A stainless chamber, 200.5 wide and 206.5 high outside, has a flat 275 W heater on each side wall only. Roof and floor must be warmed too, up to 200 °C. Each of the four long edges needs a part that leads heat round the corner. 1,600 a year.

Positions are from the heaters' middle, lengthwise first.
- Heaters: 240 long, 125 high, at mid-height of the walls, on top of this part.
- Welded M4 studs, 5.5 across at the base: on the walls at (±60, ±48 high); on roof and floor at (±60, ±48 sideways). Straps on them clamp the part.
- Sensor studs on the walls, 86 below centre: at 81 and 109 to the rear on the left, and to the front on the right.
- A weld seam runs along the middle of the floor.
- Legs under the floor: 40 to 70 each side of centre, from 107 to 119 forward.
- The studs are on before this part is fitted.

Per unit of width, 1.9 mm of aluminium 1050 carries about five and a half times the heat of the 4.76 mm stainless wall (220 x 1.9 against 16 x 4.76). So a thin angle is enough: laser-cut, folded once and 240 mm long like the heater.

Studs stand on two faces at right angles, so the angle must slide on from the side. The wall leg has round 7 mm holes. The other leg has 7 mm slots, open at its inner edge, which pass over the roof or floor studs.

That leg ends 6 mm short of the centreline and leaves the floor's seam clear. Notches at both ends of its inner edge go round the legs, with about 5 mm to spare lengthwise.

Notches, slots and sensor holes are placed so that one shape, turned over or end for end, fits all four edges. Some openings go unused in some places, which costs little heat flow.

CAD program (OpenSCAD, mm):

```openscad
// Heat spreader. One of four aluminium angles that carry the heat round to roof and floor. It slides on from the side, and straps clamp both legs.

$fn = 96;

WALL = 4.76;
SIDES = [-1, 1];
ROOM_W = 191;
ROOM_H = 197;
WALL_X = ROOM_W / 2 + WALL;
WALL_Z = ROOM_H / 2 + WALL;
SUPPORT_L = 30;
SUPPORT_X = 55;
HEATER = [240, 125, 4];
STRAP_PITCH = 120;
STUD_PITCH = 96;
SPREADER_T = 1.9;
SPREADER_GAP = [6, 2];
SPREADER_HOLE = 7;
SENSOR_UP = -86;
SENSOR_OFF = 95;
SENSOR_PITCH = 28;
eps = 0.01;

x = WALL_X + SPREADER_T;
z = WALL_Z + SPREADER_T;

// Rectangle between two corners, with its upper right corner rounded.
module rounded_corner(low, high, r) {
    size = high - low;
    hull() {
        translate(low) square([size[0] - r, size[1]]);
        translate(low) square([size[0], size[1] - r]);
        translate(high - [r, r]) circle(r);
    }
}

// Section of folded sheet. The outer radius is 2 t.
module folded(low, high, t) {
    difference() {
        rounded_corner(low, high, 2 * t);
        rounded_corner(low - [eps, eps], high - [t, t], t);
    }
}

// Round holes through the sheet that lies on the XY plane.
module pierced(places, d, reach = 3) {
    for (place = places)
        translate(place) cylinder(d = d, h = 2 * reach, center = true);
}

module slot(pitch, d) {
    hull()
        for (s = SIDES)
            translate([s * pitch / 2, 0]) circle(d = d);
}

module rounded_rectangle(size, r) {
    offset(r = r) square(size - [2 * r, 2 * r], center = true);
}

studs = [
    for (s = SIDES)
        each [
            [s * STRAP_PITCH / 2, STUD_PITCH / 2],
            [SENSOR_OFF + s * SENSOR_PITCH / 2, -SENSOR_UP]
        ]
];

difference() {
    rotate([90, 0, 0])
        linear_extrude(HEATER[0], center = true)
            folded(SPREADER_GAP, [x, z], SPREADER_T);

    translate([x, 0, 0])
        rotate([90, 0, 90])
            pierced(studs, SPREADER_HOLE);

    translate([0, 0, z - SPREADER_T - eps])
        linear_extrude(SPREADER_T + 2 * eps)
            for (s = SIDES) {
                translate([0, s * STRAP_PITCH / 2])
                    slot(STUD_PITCH + 2, SPREADER_HOLE);
                translate([0, s * HEATER[0] / 2])
                    rounded_rectangle([2 * SUPPORT_X + SUPPORT_L + 8, 36], 3);
            }
}
```
